On each upper suspension arm of a rover, a pair of these holds the lower eye of the spring damper. The datum is the axis of the eye's M10 bolt. The eye is 26 mm across and 19.6 mm wide, and turns a little between the pair. The arm's outer end is a 30 mm square steel bar; its flat top lies 15 mm below the axis, starts 27.5 mm outboard of it and runs on for 55 mm. At full bump the damper pushes with 5.7 kN, shared by the pair, outward and 41° down towards the bar. Mud and stones reach the place. With eight on each vehicle, 24 are needed a year.

The eye hangs inboard of the bar, so each piece is a short bracket that reaches back 27.5 mm and carries 2.85 kN. I cut it from 5 mm mild steel plate by laser and weld it to the bar's top. Set 20 mm apart, the pair leaves 0.4 mm for the eye, and the outer faces come flush with the 30 mm bar.

The foot is 50 mm long, which fits the 55 mm flat. From a 14 mm radius round the bolt the outline runs straight to the foot, and tapers to 8 mm high at its far end, where little load is left.

The worst section is where the foot begins, 21.9 mm high. Bending there is about 42 Nm, or 106 MPa; with 20 MPa of direct compression it comes to 126 MPa, against a yield of 235. The hole is 10.3 mm, so that an M10 bolt still passes both pieces after welding.

The part in CadQuery (millimetres):

```python
"""Wishbone tab. On the upper wishbone's head; its origin is the damper's eye."""

import math
import cadquery as cq

LUG_PLAY = 0.3
TAB_T = 5
TAB_R = 14
PIVOT_X = 125
KINGPIN_X = 425
ARM_DROP = 18
ARM_L = math.hypot(KINGPIN_X - PIVOT_X, ARM_DROP)
HEAD_SIDE, HEAD_L, HEAD_BACK = 30, 55, 38
HEAD_X = ARM_L - HEAD_BACK - HEAD_L
DAMPER_FOOT = (180, 30)


def tangent_point(corner, r, side):
    """Where a line from the corner touches the circle round the origin; side is 1 or -1."""
    angle = math.atan2(corner[1], corner[0]) + side * math.acos(r / math.hypot(*corner))
    return (r * math.cos(angle), r * math.sin(angle))


x, z = HEAD_X - DAMPER_FOOT[0], HEAD_SIDE / 2 - DAMPER_FOOT[1]
corners = [(x, z), (x + HEAD_L - 5, z), (x + HEAD_L - 5, z + 8)]
lower = tangent_point(corners[0], TAB_R, -1)
upper = tangent_point(corners[-1], TAB_R, 1)

tab = (
    cq.Workplane("XY")
    .polyline([lower, *corners, upper])
    .threePointArc((-TAB_R, 0), lower)
    .close()
    .extrude(TAB_T)
    .faces(">Z")
    .workplane(origin=(0, 0, 0))
    .hole(10 + LUG_PLAY)
)

result = tab
```
